Three parallel pipes run through a machine's side wing and need holding at two frame posts, 1,300 mm apart. The same part should serve both places, so four a year.

Looking along the pipes, take the centre of the drain pipe as datum, x toward the post and y up:

- drain, 76.1 mm outside, at (0, 0)
- air, 26.9 mm, at (115, 125)
- water, 48.3 mm, at (115, 250)

The post's side face is at x = 175, and the post is 70 mm deep along the pipes. Cables pass below y = −100. With their water, the pipes put at most 300 N on one bracket. They are threaded through from the end, before the wing's panels go on. The air is damp.

All three pipes are fixed relative to one post, so one flat plate can hold them and set their spacing at the same time. It is 5 mm 304, laser cut, 250 mm wide and 400 mm high, with no folds. Separate clips would need three positions measured on each post.

The edge at x = 175 butts against the post and is welded over its full 400 mm. With 300 N hung at the drain pipe, the bending there is 300 × 175/(5 × 400²/6), less than 1 MPa.

Each hole is 1 mm larger than its pipe: 77.1 mm for the drain, 27.9 mm for the air and 49.3 mm for the water. Stainless pipe may be 0.75% over size, so the drain pipe can measure 76.7 mm and would not enter a hole only 0.3 mm larger, of 76.4 mm. With 1 mm the plate slides along all three, and the gap, about 0.5 mm all round, is small enough to weld. At least 35 mm of metal remains between any hole and an outer edge. The lower edge is at y = −90, above the cables.

CAD program (CadQuery, mm):

```python
"""Pipe bracket. Holds the gripper washer's three pipes to a post at each end of the wing."""

import cadquery as cq


def span(x0, x1, y0, y1):
    return [(x0, y0), (x1, y0), (x1, y1), (x0, y1)]


COVER_T = 5
HALF_BAY = 1280
TUBE = 70
SERVICE_X = -1410
GRIPPER_X = -1525
GRIPPER_FEED_Z, GRIPPER_AIR_Z, GRIPPER_DRAIN_Z = 1195, 1070, 945
DN65 = (76.1, 3.6)
DN40 = (48.3, 3.2)
DN20 = (26.9, 2.6)

pipes = ((SERVICE_X, GRIPPER_FEED_Z, DN40), (SERVICE_X, GRIPPER_AIR_Z, DN20), (GRIPPER_X, GRIPPER_DRAIN_Z, DN65))
holes = [(x - GRIPPER_X, z - GRIPPER_DRAIN_Z, section[0] + 1) for x, z, section in pipes]  # pipe may be 0.75% over size

result = cq.Workplane("XY").polyline(span(-75, -GRIPPER_X - HALF_BAY - TUBE, -90, 310)).close().extrude(COVER_T)
for x, y, d in holes:
    result = result.faces(">Z").workplane(origin=(x, y, 0)).hole(d)
```
